600,000 tiny wheels a year, three for each flying toy, so that it can stand and be rolled across a table by hand.

The wheel turns on a fixed steel pin, 1.2 mm in diameter, whose axis lies 4 mm above the floor. It runs in a fork with 3.6 mm between the tines; the fork's crown is 8.4 mm above the floor. The worst load is a hard landing on one wheel, 3.2 N.

Nobody will ever oil it, and it will meet carpet dust. Weight matters, since it flies.

A dry bearing on steel points to acetal, which slides without oil and moulds well at this size.

The axle height sets the diameter at 8 mm and leaves 0.4 mm under the fork's crown. The tread is 1.8 mm wide. The hub is longer, 3.2 mm, so the wheel stays upright on its pin with 0.2 mm free at each side.

The bore is 1.4 mm. Its 0.2 mm of play lets the wheel turn freely with some dust in it. The landing load presses on 1.2 x 3.2 mm, 0.8 MPa, which is little for acetal.

To save weight the disc is open between rim and hub, with three spokes 0.9 mm wide and a rim 0.9 mm thick. Chamfers of 0.3 mm ease the tread's edges.

CAD program (OpenSCAD, mm):

```openscad
// Wheel, drawn lying flat: its axis is z, and the origin is its middle, 4 mm above the floor when the toy stands.

$fn = 96;

WHEEL_D = 8;
WHEEL_W = 1.8;
WHEEL_RIM = 0.9;
WHEEL_HUB = 3.2;
WHEEL_SPOKES = 3;
AXLE_D = 1.2;
AXLE_PLAY = 0.2;
WHEEL_HUB_L = 3.2;
CHAMFER = 0.3;

module disc() {
    hull() {
        cylinder(h = WHEEL_W - 2 * CHAMFER, r = WHEEL_D / 2, center = true);
        cylinder(h = WHEEL_W, r = WHEEL_D / 2 - CHAMFER, center = true);
    }
}

module openings() {
    difference() {
        circle(WHEEL_D / 2 - WHEEL_RIM);
        circle(WHEEL_HUB / 2);
        for (i = [0 : WHEEL_SPOKES - 1])
            rotate(i * 360 / WHEEL_SPOKES)
                translate([0, -WHEEL_RIM / 2])
                    square([WHEEL_D / 2, WHEEL_RIM]);
    }
    circle((AXLE_D + AXLE_PLAY) / 2);
}

difference() {
    union() {
        disc();
        cylinder(h = WHEEL_HUB_L, r = WHEEL_HUB / 2 - 0.1, center = true);
    }
    linear_extrude(height = 2 * WHEEL_HUB_L, center = true)
        openings();
}
```
